We need 22,400 sheets a year for the stator stacks of a six-pole servo motor that turns at up to 4,500 rpm. All sizes are from the motor's axis. The finished stack, 28 mm long, is bonded into an 80 mm housing bore, and an M4 screw pointing upwards from below, with its tip at 39 mm radius, sets its angle. The rotor that passes through measures 49.4 mm at its largest. Nine coils of 0.5 mm wire are wound in place, one to a tooth, by a needle that needs a lane 2 mm wide. Moulded end caps plug into the stack with pegs of 1.85 mm at 36.2 mm radius, one behind each tooth.

Six poles at 4,500 rpm make 225 Hz, which 0.5 mm electrical steel handles without great loss. At 22,400 sheets a year a progressive die beats the laser.

The sheet is 79.9 mm outside, which leaves 0.05 mm a side for adhesive, and 50 mm inside. The teeth are 9 mm wide. Each tooth's flux splits in two behind it, so the yoke needs 4.5 mm; at its thinnest, behind the slot's middle, it has almost 4.9 mm. The slot roots are straight, with R0.5 corners, so a folded liner lies flat.

The slot mouths are 3 mm wide, enough for the needle. Pegs go into 2 mm holes. Behind every tooth is a notch 4.2 mm wide down to 39 mm radius. One tooth points straight down, so the screw finds a notch there, and a sheet can be stacked in any of nine positions.

The model, in FreeCAD:

```python
"""Lamination."""

import FreeCAD as App
import Part
from FreeCAD import Vector
from math import cos, radians, sin


def polar(r, angle):
    return r * cos(radians(angle)), r * sin(radians(angle))


STATOR_D, STATOR_BORE, BOND_GAP = 80, 50, 0.1
SHEET_T = 0.5
TEETH, FIRST_TOOTH = 9, 30
TOOTH_W, YOKE_AT, TIP_AT, SLOT_MOUTH, SLOT_R = 9, 33, 26.4, 3, 0.5
NOTCH_W, NOTCH_AT = 4.2, 39
PEG_AT = 36.2
PEG_HOLE = 2
TOOTH_STEP = 360 / TEETH
TOOTH_ANGLES = [FIRST_TOOTH + k * TOOTH_STEP for k in range(TEETH)]
SLOT_ANGLES = [a + TOOTH_STEP / 2 for a in TOOTH_ANGLES]


def slot_corners(inset=0):
    """One side of a slot that lies along x: where tooth tip and tooth meet, where tooth and yoke meet, and the slot's root."""
    c, s = polar(1, TOOTH_STEP / 2)
    flank, yoke, tip = TOOTH_W / 2 + inset, YOKE_AT - inset, TIP_AT + inset
    return [(tip, (tip * s - flank) / c), (yoke * c + flank * s, yoke * s - flank * c), (yoke / c, 0)]


def slot_outline():
    """A slot with its mouth, which runs on into the bore."""
    side = [(STATOR_BORE / 2 - 1, SLOT_MOUTH / 2), (TIP_AT, SLOT_MOUTH / 2), *slot_corners()]
    return side + [(x, -y) for x, y in side[-2::-1]]


def upright_edges(shape):
    """The edges that run through the sheet's thickness."""
    return [e for e in shape.Edges if abs(e.CenterOfMass.z - SHEET_T / 2) < 1e-6]


def around(shape, angles):
    """Copies of a shape, turned about the stator's axis."""
    return [shape.rotated(Vector(0, 0, 0), Vector(0, 0, 1), a) for a in angles]


points = [Vector(x, y, 0) for x, y in slot_outline()[::-1]]
slot = Part.Face(Part.makePolygon(points + points[:1])).extrude(Vector(0, 0, SHEET_T))
slot = slot.makeFillet(SLOT_R, [
    e for e in upright_edges(slot)
    if e.CenterOfMass.x > TIP_AT + 1 or abs(e.CenterOfMass.y) > SLOT_MOUTH
])

peg_hole = Part.makeCylinder(PEG_HOLE / 2, SHEET_T, Vector(PEG_AT, 0, 0))

notch = Part.makeBox(NOTCH_W, NOTCH_W, SHEET_T, Vector(NOTCH_AT, -NOTCH_W / 2, 0))
notch = notch.makeFillet(SLOT_R, upright_edges(notch))

lamination = Part.makeCylinder((STATOR_D - BOND_GAP) / 2, SHEET_T)
lamination = lamination.cut(Part.makeCylinder(STATOR_BORE / 2, SHEET_T))
lamination = lamination.cut(around(slot, SLOT_ANGLES))
lamination = lamination.cut(around(peg_hole, TOOTH_ANGLES))
lamination = lamination.cut(around(notch, TOOTH_ANGLES))

result = lamination.removeSplitter()
Part.show(result)
```
